Wanted: the wheel of a servo's last intermediate gear. All heights are in mm above the deck's face.

A 12-tooth pinion, module 0.4, 20 degrees, shift +0.45, drives it from 9.2 away; that pinion's teeth reach from 6.0 to 11.3, and the reduction is 2.75. An identical pinion hangs below your wheel and carries it on a fixed shaft. Its teeth end at 9.0, and above that it has a stub 1.4 long with the teeth turned down to 5.1. Before friction, stall puts 89 N on your teeth and 0.59 N m into the stub.

Space is short. The output gear, 10.9 away, has its toothed rim below 8.6 and a shaft 7.3 across beside you. Overhead, a fixed boss 7 across comes down to 10.5 on your own axis, and elsewhere there is room up to 11.7. It runs in grease; we build 20,000 a year.

The ratio gives 33 teeth, and a shift of +0.09 fits them to 9.2 mm centres. The tip is 14 mm, which passes the output's shaft with 10.9 - 7 - 3.65 = 0.25 mm.

The teeth want width but the boss above wants room, so the wheel is 2.3 mm thick at the rim and only 1.4 mm in the middle. The boss dips into this recess, 9.6 mm across at its floor, with 0.1 mm of end play. The full rim brings the load to 89 / (2.3 x 0.4) = 97 MPa before the form factor; at the web's 1.4 mm it would be 159 MPa.

The blank is turned from 7075-T6 with its recess, then broached, hobbed and coated with 3 µm of nickel. The broached hole copies the pinion's stub, tight on the tips by 0.02 mm, so the teeth carry the torque.

The part in build123d (millimetres):

```python
"""Third wheel. Its heights count from its underside, which lies 9.0 above the deck's face."""

from math import acos, cos, degrees, pi, radians, sin, tan
from typing import NamedTuple
from build123d import *

class Teeth(NamedTuple):
    """Involute teeth, as a hob cuts them."""

    module: float
    count: int
    shift: float
    tip_d: float
    backlash: float = 0

    @property
    def pitch_d(self):
        return self.module * self.count

    @property
    def root_d(self):
        return self.pitch_d - 2 * self.module * (1.25 - self.shift)

    def half_tooth(self, d):
        """Half of the angle, in degrees, that a tooth fills at diameter d."""
        rack = radians(PRESSURE_ANGLE)
        flank = acos(min(1, self.pitch_d * cos(rack) / d))
        at_pitch = (pi / 2 + 2 * self.shift * tan(rack) - self.backlash / self.module) / self.count
        return degrees(at_pitch + tan(rack) - rack - tan(flank) + flank)


PRESSURE_ANGLE = 20
BACKLASH = 0.03
PINION_TEETH = Teeth(0.4, 12, 0.45, 5.92, BACKLASH)
WHEEL3_TEETH = Teeth(0.4, 33, 0.09, 14)
STUB_PRESS, STUB_PLAY = 0.02, 0.02  # a pinion's stub is tight on its tips and just free on flanks and roots
STUB_L = 1.4
STUB_D = 5.1
WHEEL3_T, RECESS_D, RECESS_FLOOR_D = 2.3, 11.2, 9.6
TOOTH_EDGE = 0.15


def level(z):
    """A sketch plane at height z that faces up."""
    return Plane.XY.offset(z)


def polar(d, angle):
    return d / 2 * cos(radians(angle)), d / 2 * sin(radians(angle))


def tooth_gaps(z, teeth, narrower=0):
    """All gaps of a gear at height z, with a tooth on +x."""
    root_d = teeth.root_d + narrower
    sizes = (root_d, (root_d + teeth.tip_d) / 2, teeth.tip_d + teeth.module / 10)
    half = [180 / teeth.count - teeth.half_tooth(d) - degrees(narrower / 2 / d) for d in sizes]
    with BuildSketch() as gap:
        with BuildLine():
            left = ThreePointArc(*[polar(d, a) for d, a in zip(sizes, half)])
            right = ThreePointArc(*[polar(d, -a) for d, a in zip(sizes, half)])
            ThreePointArc(left @ 0, polar(root_d, 0), right @ 0)
            ThreePointArc(left @ 1, polar(sizes[-1], 0), right @ 1)
        make_face()
    with BuildSketch(level(z)) as gaps:
        with PolarLocations(0, teeth.count, start_angle=180 / teeth.count):
            add(gap.sketch)
    return gaps.sketch


def stub_hole(z, teeth, stub_d):
    """The hole that takes a pinion's teeth, turned down to a stub."""
    with BuildSketch(level(z)) as hole:
        Circle((stub_d - STUB_PRESS) / 2)
        add(tooth_gaps(0, teeth._replace(tip_d=stub_d), STUB_PLAY), mode=Mode.SUBTRACT)
    return hole.sketch


def half_section(*points):
    """A half section from (diameter, height) points, to be revolved about z."""
    with BuildSketch(Plane.XZ) as section:
        with BuildLine():
            Polyline(*[(d / 2, z) for d, z in points], close=True)
        make_face()
    return section.sketch


tip_d = WHEEL3_TEETH.tip_d
with BuildPart() as wheel:
    revolve(half_section(
        (0, 0), (tip_d - 2 * TOOTH_EDGE, 0), (tip_d, TOOTH_EDGE), (tip_d, WHEEL3_T - TOOTH_EDGE), (tip_d - 2 * TOOTH_EDGE, WHEEL3_T),
        (RECESS_D, WHEEL3_T), (RECESS_FLOOR_D, STUB_L), (0, STUB_L)), Axis.Z)
    extrude(tooth_gaps(0, WHEEL3_TEETH), WHEEL3_T, mode=Mode.SUBTRACT)
    extrude(stub_hole(0, PINION_TEETH, STUB_D), STUB_L, mode=Mode.SUBTRACT)

result = wheel.part
```
